- Carries a worm wheel on a camera head's shaft and lets it slip at 8 N m.
- Datum: shaft axis, and the wheel's middle plane, z = 0.
- Shaft: 25 mm, with a key 4 wide that stands 1.5 out; its straight part is 8 long.
- A 6805 ball bearing's inner ring, 28.8 across, supports this part at z = −19. The outer ring's face begins at 33.4 across; the shield between them is sunk by 0.3.
- Wheel: bore 34, lower face at z = −5, pressed down with 1,540 N.
- Friction plate: z = 0.8 to 3.3, with an opening 31.3 across its flats; it must turn with the shaft. A disc spring presses on its top.
- In the tilt drive, two 5 mm pins at 19° and 221° from the key, z = −9, reach out to 30 from the axis as end stops.
- No play is allowed at the key.
- 200 a year, humid air.

Slip torque depends on clean, flat friction faces, so the hub is stainless and its bore, sleeve and friction face are turned in one chucking.

The sleeve is 33.97 mm, a running fit in the wheel. The flange is 48 mm across and 8 mm thick: it backs the wheel and leaves 1.5 mm on each side of the 5 mm pin holes. The sleeve's top has two flats 31 mm apart that turn the friction plate, which makes both sides of the wheel work. It ends at z = 3, 0.3 mm below the plate's top, so the spring bears on the plate and not on the hub.

At 8 N m the key carries 640 N, or 640 / (8 × 1.5) = 53 MPa. The keyway is broached right through. Two M4 set screws in the flange, at 90° and 180° from the key, take out the play. The lower end is chamfered to 30 mm, so it presses on the bearing's inner ring and stays clear of the outer one.

The model, in CadQuery:

```python
"""Clutch hub."""

import cadquery as cq

SHAFT_D = 25
KEY = (4, 4, 12)
WHEEL_W = 10
WHEEL_MID = 19
WHEEL_HUB_D = 34
HUB_FLANGE, HUB_TOP, HUB_FLATS, CLUTCH_PLATE_T = (48, 8), 3, 31, 2.5
DISC_SPRING = (50, 25.4, 1.25, 2.85, 1.7)  # DIN 2093 C: diameter, bore, thickness, free and fitted height
HUB_LOCK_Z, HUB_LOCKS = -9, (90, 180)  # two set screws take the play out of a hub's key
STOP_PIN, STOP_PIN_SUNK, STOP_PIN_ANGLES = (5, 12), 6, (19, 221)  # the tilt drive's end stops: diameter and length, depth in the hub, and angles from the keyway
SLIP_FIT = 0.03
BOTH = (-1, 1)

KEY_DEPTH = 2.5
CLUTCH_Z = WHEEL_W / 2 - DISC_SPRING[-1] - CLUTCH_PLATE_T
KEYWAY_R = SHAFT_D / 2 - KEY_DEPTH + KEY[1] + 0.3

bore, r, flange, face = (SHAFT_D + SLIP_FIT) / 2, (WHEEL_HUB_D - SLIP_FIT) / 2, HUB_FLANGE[0] / 2, -WHEEL_W / 2

hub = (
    cq.Workplane("XZ")
    .polyline([
        (bore + 0.5, -WHEEL_MID), (15, -WHEEL_MID), (r, 2 - WHEEL_MID), (r, face - HUB_FLANGE[1]),
        (flange, face - HUB_FLANGE[1]), (flange, face), (r, face), (r, HUB_TOP - 0.5),
        (r - 0.5, HUB_TOP), (bore + 0.5, HUB_TOP), (bore, HUB_TOP - 0.5), (bore, 0.5 - WHEEL_MID),
    ])
    .close()
    .revolve(360, (0, 0, 0), (0, 1, 0))
)

keyway = cq.Workplane("XY", origin=(0, 0, -WHEEL_MID)).box(
    KEYWAY_R, KEY[0] + 0.04, WHEEL_MID + HUB_TOP, centered=(False, True, False)
)
hub = hub.cut(keyway)

# the flats that turn the clutch plate
flats = (
    cq.Workplane("XY", origin=(0, 0, CLUTCH_Z - 0.5))
    .pushPoints([(0, side * (HUB_FLATS / 2 + flange) / 2) for side in BOTH])
    .rect(2 * r, flange - HUB_FLATS / 2)
    .extrude(HUB_TOP - CLUTCH_Z + 0.5)
)
hub = hub.cut(flats)

lock_hole = cq.Workplane("YZ", origin=(0, 0, HUB_LOCK_Z)).circle(4 / 2).extrude(flange)
for angle in HUB_LOCKS:
    hub = hub.cut(lock_hole.rotate((0, 0, 0), (0, 0, 1), angle))

pin_depth = STOP_PIN_SUNK + 1
pin_hole = (
    cq.Workplane("YZ", origin=(flange - pin_depth, 0, HUB_LOCK_Z))
    .circle(STOP_PIN[0] / 2)
    .extrude(pin_depth)
)
for angle in STOP_PIN_ANGLES:
    hub = hub.cut(pin_hole.rotate((0, 0, 0), (0, 0, 1), angle))

result = hub
```
